Between an optical encoder's circuit board and its metal base, 12 mm apart, a spacer must keep dust out and hold the light source. Heights are from the board's face, positions from the shaft's axis. Board and base are 58 mm across and are joined by three M2.5 screws on a 50 mm circle at 90°, 210° and 330°. A glass disc 42 mm across turns with its near face at 8.75 mm, and a magnet 20 mm across turns between 4.5 and 7.5 mm. The light source is a 6 mm can, 6.5 mm long, with a 6.8 mm flange 1 mm thick at its foot; it must shine squarely on the code track 17.5 mm straight below the axis. A row of nine pins at 1.27 mm pitch, in a plastic strip 11.4 mm by 2.1 mm, passes 24.3 mm below the axis to a second board, which lies against the base, is 1 mm thick and reaches 27 mm from the axis. The place gets warm, stray light is unwelcome, and 20,000 a year are wanted.

One moulding does all of it: wall, spacers and lamp holder. PBT with 30% glass keeps its shape when warm, and in black it swallows stray light.

The wall is 1.5 mm thick and 12 mm high, flush with board and base. Three columns, 6 mm across with 3.1 mm holes, take the screws' clamping force. They leave 1 mm to the edge of the disc.

An arm 1.5 mm thick reaches in from the wall along the board, with a slot for the row of pins. From it rises a tube that ends at 6.5 mm. Its 6.2 mm bore guides the can over most of its length and so keeps the beam square. A wider bore, 2 mm deep, takes the flange and sets its height. The can's tip then ends at 7.5 mm, 1.25 mm short of the glass. The tube is 9.4 mm across and clears the magnet by 2.8 mm.

The part in build123d (millimetres):

```python
"""Emitter ring. The main board lies on z = 0, the base on top."""

from math import cos, radians, sin
from build123d import *

encoder_r = 29
emitter_ring_h, emitter_wall = 12, 1.5
track_r = 17.5
led_d = 6
led_flange_d = 6.8
board_screw_r = 25
header_pins, header_pitch, header_y = 9, 1.27, -24.3


def polar(r, angle):
    return r * cos(radians(angle)), r * sin(radians(angle))


board_places = [polar(board_screw_r, 90 + 120 * k) for k in range(3)]


def section(points):
    """A half section through the axis, from corners (r, z) or (r, z, fillet)."""
    with BuildSketch(Plane.XZ) as half:
        Polygon(*(p[:2] for p in points), align=None)
        for r, z, radius in (p for p in points if len(p) == 3):
            fillet(half.vertices().sort_by_distance((r, z, 0))[0], radius)
    return half.sketch


def circles(z, places, d):
    with BuildSketch(Plane.XY.offset(z)) as pattern:
        with Locations(*places):
            Circle(d / 2)
    return pattern.sketch


led_sink, led_boss_h = 2, 6.5

inside = encoder_r - emitter_wall
with BuildPart() as ring:
    revolve(section([(inside - 0.15, 0), (encoder_r, 0), (encoder_r - 0.15, emitter_ring_h), (inside, emitter_ring_h)]), Axis.Z)
    extrude(circles(0, board_places, 6), emitter_ring_h, taper=0.7)
    # Arm that holds the emitter under the code track
    with BuildSketch():
        with Locations((0, -track_r - 6)):
            RectangleRounded(18, 23, 3)
        Circle(inside + 0.5, mode=Mode.INTERSECT)
        with Locations((0, header_y)):
            RectangleRounded(header_pins * header_pitch + 1, 3, 0.5, mode=Mode.SUBTRACT)
    extrude(amount=emitter_wall)
    extrude(circles(0, [(0, -track_r)], led_d + 3.4), led_boss_h, taper=1)
    extrude(circles(0, [(0, -track_r)], led_d + 0.2), led_boss_h, taper=0.6, mode=Mode.SUBTRACT)
    extrude(circles(0, [(0, -track_r)], led_flange_d + 0.4), led_sink, taper=1, mode=Mode.SUBTRACT)
    extrude(circles(0, board_places, 3.1), emitter_ring_h, taper=0.6, mode=Mode.SUBTRACT)

result = ring.part
```
